A small indoor robot has four driven wheels. This part carries one wheel's axle bearings and joins its gearmotor to the chassis. Distances run outward along the axle from the gearhead's face.

- Gearhead: 36 mm diameter, boss 22 mm by 2.5 mm high, four M3 threads 7 mm deep on a 28 mm circle.
- Two ball bearings, 12 x 21 x 5 mm; the inner one starts at 6 mm. Spacer rings keep them 13 mm apart; the outer ring is 20.9 mm outside, 18.5 mm inside.
- A 2 mm cap plate closes the outer end. M3 x 35 screws run from it into the gearhead.
- Chassis bracket: 3 mm steel, near face at 16 mm, hole 36.2 mm, four 4.5 mm holes on a 47 mm circle.
- Load at the wheel, up to 73 mm out: 80 N radial, and 24 N along the axle at 76 mm radius.
- 48 a year.

Both bearings, the gearhead and the bracket must share one axis, so I turn the part from 6061-T6 bar. The 21 mm bearing seat and the 36 mm outside that enters the bracket's hole are cut in one chucking. The 22.05 mm recess for the gearhead's boss follows in soft jaws.

The outer bearing carries the most: (80 x 64.5 + 24 x 76) / 18 = 390 N. Over 21 x 5 mm of seat that is 4 MPa, so aluminium is ample. A shoulder with an 18.5 mm bore stops the inner bearing's outer ring at 6 mm, and the body ends at 29 mm, flush with the second bearing, so that the cap holds the stack.

Four 3.4 mm holes run the whole length for the long screws. They leave 1.8 mm of wall to the seat and 2.3 mm to the outside. A 56 mm flange, from 11 to 16 mm, meets the bracket; its 5 mm thickness gives the M4 screws their thread.

The part in FreeCAD (millimetres):

```python
"""Bearing housing. z = 0 lies on the gearhead, whose boss pilots it."""

import math
import FreeCAD as App
import Part
from FreeCAD import Vector

MOTOR_D = 36
MOTOR_PCD = 28
BEARING_D = 21
BEARING_W = 5
BEARING_AT, SPACER_L = 6, 13
OUTER_SPACER_BORE = 18.5
PILOT_D, PILOT_L = 22.05, 3
HOUSING_L = BEARING_AT + 2 * BEARING_W + SPACER_L
FLANGE_D, FLANGE_AT, FLANGE_T, FLANGE_PCD = 56, 11, 5, 47
CLEAR = {2.5: 2.9, 3: 3.4, 4: 4.5, 5: 5.5, 6: 6.6}
EDGE = 0.5
Z = Vector(0, 0, 1)


def rod(d, start, way, length):
    """A cylinder from a point along a direction."""
    return Part.makeCylinder(d / 2, length, Vector(*start), way)


def circle_of(pcd, count, start=0):
    turns = [math.radians(start + 360 * k / count) for k in range(count)]
    return [(pcd / 2 * math.cos(a), pcd / 2 * math.sin(a)) for a in turns]


def turned(points):
    """The half section (radius, z) of a turned piece."""
    corners = [Vector(x, 0, z) for x, z in points]
    return Part.Face(Part.makePolygon(corners + corners[:1]))


r, flange, seat, edge = MOTOR_D / 2, FLANGE_D / 2, BEARING_D / 2, EDGE
pilot, pilot_l, top = PILOT_D / 2, PILOT_L, FLANGE_AT + FLANGE_T
profile = [(pilot + edge, 0), (r - edge, 0), (r, edge), (r, FLANGE_AT), (flange - edge, FLANGE_AT), (flange, FLANGE_AT + edge), (flange, top - edge),
           (flange - edge, top), (r, top), (r, HOUSING_L - edge), (r - edge, HOUSING_L), (seat + edge, HOUSING_L), (seat, HOUSING_L - edge),
           (seat, BEARING_AT), (OUTER_SPACER_BORE / 2, BEARING_AT), (OUTER_SPACER_BORE / 2, pilot_l), (pilot, pilot_l), (pilot, edge)]
housing = turned(profile).revolve(Vector(0, 0, 0), Z, 360)
for x, y in circle_of(MOTOR_PCD, 4, 45):
    housing = housing.cut(rod(CLEAR[3], (x, y, 0), Z, HOUSING_L))
for x, y in circle_of(FLANGE_PCD, 4, 45):
    housing = housing.cut(rod(4, (x, y, FLANGE_AT), Z, FLANGE_T))

result = housing
Part.show(result)
```
